- Shields the end of a rubber track from the side, where the carrier scrapes walls, posts and kerbs.
- Datum: y back from the vehicle's end face, z up from the ground, x out from its centre line.
- Track end: 410 mm across, centred at z 355. The same guard serves the drive end, centre at y 400, and the tensioner end, centre from y 362 to 422.
- The track's outer edge is at x 820 and wanders 4 mm.
- The body's side is at x 850; nothing may stand beyond it.
- Hangs under the body's floor at z 620 from two M10 bolts at x 796, y 360 and 400.
- Near the nose, a 25 mm bar from the hull holds it with one M10 bolt at y 128, z 310.
- Crews must be able to look at the track and hose mud out.
- 40 a year.

Between the track at x 824 and the body's side at x 850 there are 26 mm. A 7.94 mm plate with its outer face at x 846 fits there, 14 mm clear of the track and 4 mm inside the body's line.

The 4 mm are too few for a bolt's head at the bar. On a plain hole an M10 hex head, 6.4 mm high, stands out to x 852.4, 2.4 mm beyond the body's side. So that hole is countersunk at 90 degrees to 22.5 mm across on the outer face, and a countersunk M10 x 25 screw lies flush in it. The countersink is 5.75 mm deep and leaves 2.2 mm of plain hole behind it.

It is S235, laser cut, countersunk and bent once. The top folds inwards at 10 mm inside radius into an 80 mm wide tab for the two floor bolts. The third bolt, at the bar, is about 250 mm ahead and 310 mm below, so the guard can't swing on its tab.

The outline runs from the nose back under the wheel's axis, y 102 to 572. It covers the front of the track end, where kerbs and posts strike, down to z 225, and leaves the upper rear open.

A rounded window ahead of the wheel's axis shows the track and lets mud out. Two 30 mm and three 14 mm holes are cut in the lower part.

The part in FreeCAD (millimetres):

```python
"""Guard left."""

import math
import FreeCAD as App
import Part
from FreeCAD import Vector

T8 = 7.94
BEND_R = {T8: 10}
CLEAR = {10: 11}
BODY_Z = 620
BAR_Y = 128
BAR_Z = 310
BAR_SINK = 22.5  # across the countersink at the bar, for a flush M10 screw
GUARD_X, GUARD_BOLT_X, GUARD_BOLT_Y = 846, 796, (360, 400)
DOWN = Vector(0, 0, -1)
TO_RIGHT = Vector(-1, 0, 0)


def corner(before, point, after, size):
    """Start, middle and end of a rounded corner."""
    back, on = (before - point).normalize(), (after - point).normalize()
    half = back.getAngle(on) / 2
    reach = size / math.tan(half)
    return point + back * reach, point + (back + on).normalize() * (size / math.sin(half) - size), point + on * reach


def outline(points, sizes):
    """A face through the points; a size above zero rounds that corner."""
    corners = [corner(points[k - 1], p, points[(k + 1) % len(points)], size) if size else (p, None, p)
               for k, (p, size) in enumerate(zip(points, sizes))]
    edges = []
    for k, (start, middle, end) in enumerate(corners):
        if middle is not None:
            edges.append(Part.Arc(start, middle, end).toShape())
        onward = corners[(k + 1) % len(corners)][0]
        if (onward - end).Length > 1e-6:
            edges.append(Part.LineSegment(end, onward).toShape())
    return Part.Face(Part.Wire(edges))


def prism(points, axis, start, end):
    """Extrudes an outline along x or y; it is drawn in (y, z) or (x, z), and a third number rounds that corner."""
    if axis == "x":
        places, way = [Vector(start, p[0], p[1]) for p in points], Vector(end - start, 0, 0)
    else:
        places, way = [Vector(p[0], start, p[1]) for p in points], Vector(0, end - start, 0)
    return outline(places, [p[2] if len(p) > 2 else 0 for p in points]).extrude(way)


def rods(diameter, points, way, length):
    return [Part.makeCylinder(diameter / 2, length, p, way) for p in points]


def beside(x, points):
    return [Vector(x, p[0], p[1]) for p in points]


def make_guard_left():
    """As it stands at the front left; turned round, it stands at the rear right."""
    top, (y0, y1) = BODY_Z - T8 - BEND_R[T8], (GUARD_BOLT_Y[0] - 20, GUARD_BOLT_Y[1] + 20)
    plate = prism([(y0, top), (y0, 560, 20), (235, 535, 150), (160, 410, 150), (158, 345, 20), (100, 325, 16), (108, 280, 16), (270, 222, 30), (420, 312, 40),
                   (574, 312, 14), (560, 402, 20), (y1 + 8, 455, 50), (y1, top - 30, 50), (y1, top)], "x", GUARD_X - T8, GUARD_X)
    flange = prism([(GUARD_X, top - 1), (GUARD_X, BODY_Z, BEND_R[T8] + T8), (GUARD_BOLT_X - 22, BODY_Z),
                    (GUARD_BOLT_X - 22, BODY_Z - T8), (GUARD_X - T8, BODY_Z - T8, BEND_R[T8]), (GUARD_X - T8, top - 1)], "y", y0, y1)
    part = plate.fuse(flange).removeSplitter()

    cuts = [prism([(362, 512, 12), (250, 470, 50), (238, 385, 14), (352, 395, 16)], "x", GUARD_X - T8, GUARD_X)]
    cuts += rods(30, beside(GUARD_X, [(255, 335), (290, 325)]), TO_RIGHT, T8)
    cuts += rods(14, beside(GUARD_X, [(545, 340), (540, 378), (265, 280)]), TO_RIGHT, T8)
    cuts += rods(CLEAR[10], [Vector(GUARD_BOLT_X, y, BODY_Z) for y in GUARD_BOLT_Y], DOWN, T8)
    part = part.cut(cuts)

    bar = Vector(GUARD_X, BAR_Y, BAR_Z)
    part = part.cut(Part.makeCylinder(CLEAR[10] / 2, T8, bar, TO_RIGHT))
    # At 90 degrees the cone is as high as its radius; its tip lies within the hole
    part = part.cut(Part.makeCone(BAR_SINK / 2, 0, BAR_SINK / 2, bar, TO_RIGHT))
    return part.removeSplitter()


result = make_guard_left()
Part.show(result)
```
